Design the shaft that carries 20 Nm up to 350 rpm (1,500 at most) from a belt pulley to a spindle that slides 25 mm axially. Inward from the outer bearing's outer face, two bearings (30 mm bore, 13 mm wide) start at 0 and 27 mm with a loose spacer between their inner rings, and the pulley (25 mm bore, 8 mm keyway, 36 mm long) butts against the outer one, with 900 N of belt pull 19 mm outside the datum; pulley, rings and spacer must be clamped together. The spindle's tail is an involute spline (module 1.5, 15 teeth, 20° pressure angle, teeth thinned by 0.06 mm for play, 25.5 mm outside, 49 mm long) whose tip moves from 47 to 72 mm, inside a 51 mm bore that starts at 41 mm; it must be greased from the pulley end, and the shop, making 150 a year, has only broaches that pass right through.

The spline is 25.5 mm across and the pulley seat only 25 mm, so the socket must be blind and no broach can cut it. The shaft is turned from 42CrMo4, its teeth spark eroded and nitrided for sliding, its seats ground.

- **Teeth:** 22 mm long, starting where the tail's tip stands at full reach; deeper ones would carry nothing there. Less the chamfers, 18.5 mm bears. 20 Nm at 11.25 mm is 1,780 N; over half the teeth, 7.5×2×18.5 mm, that is 6 MPa.
- **Behind them:** a 26.5 mm chamber clears the withdrawn tail and holds grease, fed from the outer end through 2 and 10 mm bores.
- **Bearings:** one 30.01 mm seat grips both inner rings, and a 37 mm head backs the inner one. The seat starts 0.5 mm inside the outer bearing, so the pulley presses on the ring.
- **Outer end:** an M25 × 1.5 thread and a tab groove take the lock nut that clamps the stack.

CAD program (FreeCAD, mm):

```python
"""Input shaft.

Z runs inward from its outer end; the brief's datum, the outer bearing's outer face, is at z = 51.
INPUT_AT, RIB_AT and ROOM_AT count from the housing's end face, at z = 50.
"""

import FreeCAD as App
import Part
from FreeCAD import Vector
from math import acos, cos, degrees, hypot, pi, radians, sin, tan

EDGE = 0.5
SEAT_FIT = 0.01
SLIP_FIT = 0.02
BEARING_BORE = 30
BEARING_W = 13
ABUTMENT_D = 37
KEY_W = 8
KEY_H = 7
KEY_SUNK = 4
RELIEF_W = 2.5
RELIEF_DEPTH = 1.15
TAB_GROOVE_W = 6
TAB_GROOVE_DEPTH = 2.5
CENTRE_D = 3  # 60 degree centre hole, in the outer end
CENTRE_DEPTH = CENTRE_D * cos(pi / 6)
POINT = 0.3  # of a drill, in diameters
BODY_D = 115
INPUT_AT = 1
INPUT_GAP = 14
RIB_AT = INPUT_AT + BEARING_W
ROOM_AT = RIB_AT + INPUT_GAP + BEARING_W
GREASE_WAY_D, GREASE_WAY_L, GREASE_BORE_D = 2, 20, 10  # from the centre hole, which takes the gun's pointed nozzle; the socket breathes through it too
SHAFT_D, SHAFT_OUT, SHAFT_TAB_L, SHAFT_L = 25, 50, 20, 145
SHAFT_STEP, SHAFT_HEAD = SHAFT_OUT + INPUT_AT + EDGE, SHAFT_OUT + ROOM_AT
PULLEY_KEY_AT, PULLEY_KEY_L = 36.5, 25
PULLEY_L = 36
SHAFT_THREAD_L = SHAFT_OUT + INPUT_AT - PULLEY_L
SPLINE = {"module": 1.5, "teeth": 15, "pressure_angle": 20}
SPLINE_D = SPLINE["module"] * (SPLINE["teeth"] + 2)
SOCKET_D, SOCKET_DRILL, SOCKET_L, SOCKET_DEPTH, GREASE_ROOM_D = 21.5, 20, 22, 50, 26.5
INPUT_TURN = -28
NOSE_TURN = -8


def rim(d, start, end, edge=EDGE):
    """A diameter with a chamfer at each end; a negative edge opens a bore."""
    return [(d - 2 * edge, start), (d, start + abs(edge)), (d, end - abs(edge)), (d - 2 * edge, end)]


JOURNAL_D = BEARING_BORE + SEAT_FIT
SHAFT_END = [(SHAFT_D - 2, 0), (SHAFT_D, 1), (SHAFT_D, SHAFT_THREAD_L), (SHAFT_D - SLIP_FIT, SHAFT_THREAD_L + RELIEF_W), (SHAFT_D - SLIP_FIT, SHAFT_STEP),
             *rim(JOURNAL_D, SHAFT_STEP, SHAFT_HEAD)[:2], (JOURNAL_D, SHAFT_HEAD), *rim(ABUTMENT_D, SHAFT_HEAD, SHAFT_L)[:2]]
SHAFT_OUTSIDE = SHAFT_END + rim(ABUTMENT_D, SHAFT_HEAD, SHAFT_L)[2:]
SOCKET_AT = SHAFT_L - SOCKET_DEPTH
SHAFT_DRILLED = [(0, GREASE_WAY_L - POINT * GREASE_BORE_D), (GREASE_BORE_D, GREASE_WAY_L), (GREASE_BORE_D, SOCKET_AT - POINT * (SOCKET_DRILL - GREASE_BORE_D)),
                 (SOCKET_DRILL, SOCKET_AT)]
SHAFT_SOCKET = [(SOCKET_D, SOCKET_AT), *rim(SOCKET_D, 0, SHAFT_L, -1.5)[2:]]
SHAFT_RELIEF = (SHAFT_D - 2 * RELIEF_DEPTH, SHAFT_THREAD_L, RELIEF_W)
GREASE_ROOM = (GREASE_ROOM_D, SOCKET_AT, SOCKET_DEPTH - SOCKET_L)


def half_section(outside, bore):
    """The face to revolve: between an outside and a bore."""
    points = [Vector(d / 2, 0, z) for d, z in outside + bore[::-1]]
    return Part.Face(Part.makePolygon(points + points[:1]))


def inner_groove(d, z, width):
    return Part.makeCylinder(d / 2, width, Vector(0, 0, z))


def outer_groove(d, z, width):
    return inner_groove(BODY_D, z, width).cut(inner_groove(d, z, width))


def side_slot(r, z, length, width):
    """A slot on the +X side, with its length along the axis."""
    w = width / 2
    low, high = z - length / 2 + w, z + length / 2 - w
    a, b, c, d = Vector(r, -w, low), Vector(r, -w, high), Vector(r, w, high), Vector(r, w, low)
    edges = [
        Part.LineSegment(a, b).toShape(),
        Part.Arc(b, Vector(r, 0, high + w), c).toShape(),
        Part.LineSegment(c, d).toShape(),
        Part.Arc(d, Vector(r, 0, low - w), a).toShape(),
    ]
    return Part.Face(Part.Wire(edges))


def gap_angle(r, module, teeth, pressure_angle):
    """Half the angle of the gap between two involute teeth at radius r."""
    pressure = radians(pressure_angle)
    roll = acos(min(1, module * teeth / 2 * cos(pressure) / r))
    return degrees(pi / 2 / teeth + tan(roll) - roll - tan(pressure) + pressure)


def polar(r, angle):
    return Vector(r * cos(radians(angle)), r * sin(radians(angle)), 0)


def flanked(inner, outer, angle):
    """A round-ended tooth about the x axis, between two diameters; angle(r) places its flanks."""
    radii = [inner / 2 + (outer - inner) / 2 * k / 6 for k in range(7)]
    flanks = []
    for way in (1, -1):
        curve = Part.BSplineCurve()
        curve.interpolate([polar(r, way * angle(r)) for r in radii])
        flanks.append(curve.toShape())
    left, right = flanks

    # the end is an arc tangent to both flanks, centred on the x axis
    tip = polar(radii[-1], angle(radii[-1]))
    tangent = left.tangentAt(left.LastParameter)
    centre = tip.x + tip.y * tangent.y / tangent.x
    radius = hypot(tip.x - centre, tip.y)
    end = Part.Arc(tip, Vector(centre + radius, 0, 0), Vector(tip.x, -tip.y, 0)).toShape()

    base = Part.makeLine(polar(radii[0], -angle(radii[0])), polar(radii[0], angle(radii[0])))
    return Part.Face(Part.Wire([left, end, right, base]))


def socket_grooves():
    """The socket's grooves are the spline's teeth at their full thickness, with round roots."""
    groove = flanked(SOCKET_D - 0.2, SPLINE_D, lambda r: 180 / SPLINE["teeth"] - gap_angle(r, **SPLINE))
    groove = groove.extrude(Vector(0, 0, SOCKET_L))
    groove.translate(Vector(0, 0, SHAFT_L - SOCKET_L))
    return [groove.rotated(Vector(0, 0, 0), Vector(0, 0, 1), NOSE_TURN - INPUT_TURN + k * 360 / SPLINE["teeth"])
            for k in range(SPLINE["teeth"])]


section = half_section(SHAFT_OUTSIDE, [(CENTRE_D, 0), (0, CENTRE_DEPTH), *SHAFT_DRILLED, *SHAFT_SOCKET])
part = section.revolve(Vector(0, 0, 0), Vector(0, 0, 1), 360)
part = part.cut(outer_groove(*SHAFT_RELIEF))
part = part.cut(inner_groove(*GREASE_ROOM)).removeSplitter()
part = part.cut(socket_grooves())

key_seat = side_slot(SHAFT_D / 2 - KEY_SUNK, PULLEY_KEY_AT, PULLEY_KEY_L, KEY_W)
tab_groove = side_slot(SHAFT_D / 2 - TAB_GROOVE_DEPTH, 0, 2 * SHAFT_TAB_L, TAB_GROOVE_W)
for slot in (key_seat, tab_groove):
    part = part.cut(slot.extrude(Vector(KEY_H, 0, 0)))

part = part.cut(Part.makeCylinder(GREASE_WAY_D / 2, SHAFT_L))

result = part.removeSplitter()
Part.show(result)
```
